This panel, the left half of a laboratory freezer's underside, holds in poured insulation, meets damp air and gives the door's magnetic seal its lower landing. Measured left from the cabinet's middle, back from its front and up from its underside, it meets the side wall's inner face at 712.7 mm, that wall's front return at 674, the back panel at 786.2 and the door-opening frame at 46 up, with the seal centred 33 up. Through it pass M8 castor bolts in 60 x 80 mm patterns centred at (660, 56.8), (660, 716.8) and (0, 56.8), each clamped between plates carrying 3.2 kN; a 16 mm drain at (367, 240); 3.2 mm seam-strip rivets at 20 left, 130, 450 and 770 back; and, all 14 up, M6 hinge screws at 622 and 657 and back-panel rivets at 150 and 550; 1,500 a year.

The panel has to hold liquid foam, attract a magnet and let the castor bolts through. Steel DC01, 0.8 mm thick, is magnetic, and powder coating protects it from damp. At 1,500 a year I laser-cut the outline and holes in the flat and bend up the edges, which needs no press tool.

The front flange is 46 mm high, so it reaches the door-opening frame and the seal lands on plain steel. It stops at 674 mm, where the side wall's return takes over. The side and rear flanges are 25 mm high; the rear one takes the back panel's two rivets.

At the two outer corners the flanges stop short to clear the side wall's bends, and a flat ear carries the floor on between them. Without the ears, a slot 39 mm long and 4 to 5 mm wide would stand open to the foam at the front and another at the rear. The ears end where the panel's own bends start, so they need no relief cuts, and they leave a gap of only 0.8 to 1.7 mm. Liquid foam can still creep through that, so both corner gaps, and the gap round the drain, are closed from outside with 25 mm tape before foaming, folded up round the edge at the corners. The model does not include any of this tape. The drain takes two strips, crossed over the pipe's end: the pipe stands 2 mm out, so one strip would land on less than 2 mm of steel at each side. All the tape comes off once the foam has set, before the castors and hinges are bolted on over it.

The inner edge stops 0.2 mm short of the middle, so the two halves cannot push each other out of place. Castor holes are 9 mm for M8 bolts, and the 17.6 mm drain hole leaves 0.8 mm all round the pipe. The castor force only squeezes the sheet between its plates, so the floor needs no thicker gauge there.

The model, in OpenSCAD:

```openscad
// Left floor, in its place in the cabinet: left is -x, the cabinet's front is at y = 80 and its underside at z = 144.

$fn = 96;

WIDTH = 1427;
DEPTH = 867;
SIDE = WIDTH / 2;
FACE = 80;
BASE = 144;
SKIN = 0.8;
LAP = 25;
EDGE_R = 4;
REAR = DEPTH - SKIN;  // the flanges that the back is riveted on
// middle and size of a door opening
BAY = 367;
MID = 1000;
OPEN_W = 534;
OPEN_H = 1540;
BREAKER_W = 40;
JAMB = BAY + OPEN_W / 2 + BREAKER_W;
REACH = OPEN_H / 2 + BREAKER_W;
DRAIN_Y = 320;
PORT_D = 17.6;
RIVET_HOLE = 3.3;
SEAM_RIVETS = [for (x = [-20, 20], y = [210, 530, 850]) [x, y, 0]];
RIM_RIVETS = [for (x = [-550, -150, 150, 550]) [x, DEPTH, 14]];  // 14 up from the underside
CASTOR_HOLES = [80, 60];
PAD_L = 100;
NUT_BAR_T = 6;
CASTOR_X = 660;
CASTOR_FRONT = FACE + SKIN + NUT_BAR_T + PAD_L / 2;
WHEELBASE = 660;
CASTORS = concat(
    [for (y = [0, WHEELBASE], x = [CASTOR_X, -CASTOR_X]) [x, CASTOR_FRONT + y]],
    [[0, CASTOR_FRONT]]  // the middle one is at the front only
);
CASTOR_BOLTS = [
    for (c = CASTORS, i = [-1, 1], j = [-1, 1])
        [c[0] + i * CASTOR_HOLES[1] / 2, c[1] + j * CASTOR_HOLES[0] / 2, BASE]
];
HINGE_X = 657;
HINGE_Z = 158;
HINGE_PITCH = 35;
HINGE_ROW = [-HINGE_PITCH, 0, HINGE_PITCH];
LOW_SCREWS = [for (k = HINGE_ROW) [HINGE_X + k, FACE, HINGE_Z]];

SEAM_GAP = 0.2;        // from the middle of the cabinet to the sheet
BEND_R = 2 * SKIN;     // outside of a bend; the inside radius is SKIN

ALONG_Y = [-90, 0, 0];
ALONG_Z = [0, 0, 0];

module holes(d, places, along = ALONG_Z, length = 20) {
    for (p = places)
        translate(p) rotate(along) cylinder(d = d, h = length, center = true);
}

// Quarter turn about c, from angle a to angle b
function arc(c, r, a, b) =
    let (n = $fn / 4)
    [for (i = [0:n]) let (t = a + (b - a) * i / n) c + r * [cos(t), sin(t)]];

// Floor sheet with the flange at the side, in x and z
module side_section() {
    edge = SIDE - SKIN;
    bend = [edge - BEND_R, BEND_R];
    polygon(concat(
        [[SEAM_GAP, 0]],
        arc(bend, BEND_R, 270, 360),
        [[edge, LAP], [edge - SKIN, LAP]],
        arc(bend, SKIN, 360, 270),
        [[SEAM_GAP, SKIN]]
    ));
}

// Floor sheet with the flanges at front and rear, in y and z
module long_section(front) {
    front_bend = [FACE + BEND_R, BEND_R];
    rear_bend = [REAR - BEND_R, BEND_R];
    polygon(concat(
        [[FACE, front]],
        arc(front_bend, BEND_R, 180, 270),
        arc(rear_bend, BEND_R, 270, 360),
        [[REAR, LAP], [REAR - SKIN, LAP]],
        arc(rear_bend, SKIN, 360, 270),
        arc(front_bend, SKIN, 270, 180),
        [[FACE + SKIN, front]]
    ));
}

// Flat sheet that fills the two outer corners, as far as the bends' start; chamfered to clear the side wall's bends
module ears() {
    inner = JAMB - LAP;  // overlaps the floor sheet
    edge = SIDE - SKIN - BEND_R;
    front = FACE + BEND_R;
    rear = REAR - BEND_R;
    chamfer = EDGE_R - BEND_R;
    linear_extrude(SKIN) polygon([
        [inner, front], [edge - chamfer, front], [edge, front + chamfer],
        [edge, rear - chamfer], [edge - chamfer, rear], [inner, rear]
    ]);
}

// Half of the floor, flanged up on three sides.
module half_pan(front) {
    side_start = FACE + SKIN + EDGE_R;
    side_end = REAR - SKIN - EDGE_R;
    difference() {
        union() {
            translate([0, side_end, 0])
                rotate([90, 0, 0])
                    linear_extrude(side_end - side_start) side_section();
            translate([SEAM_GAP, 0, 0])
                rotate([90, 0, 90])
                    linear_extrude(JAMB - SEAM_GAP) long_section(front);
            ears();
        }
        holes(RIVET_HOLE, SEAM_RIVETS);
        holes(RIVET_HOLE, RIM_RIVETS, ALONG_Y);
    }
}

module right_floor() {
    difference() {
        translate([0, 0, BASE]) half_pan(MID - REACH - BASE);
        holes(9, CASTOR_BOLTS);
        holes(PORT_D, [[BAY, DRAIN_Y, BASE]]);
        holes(6.6, LOW_SCREWS, ALONG_Y);
    }
}

mirror([1, 0, 0]) right_floor();
```
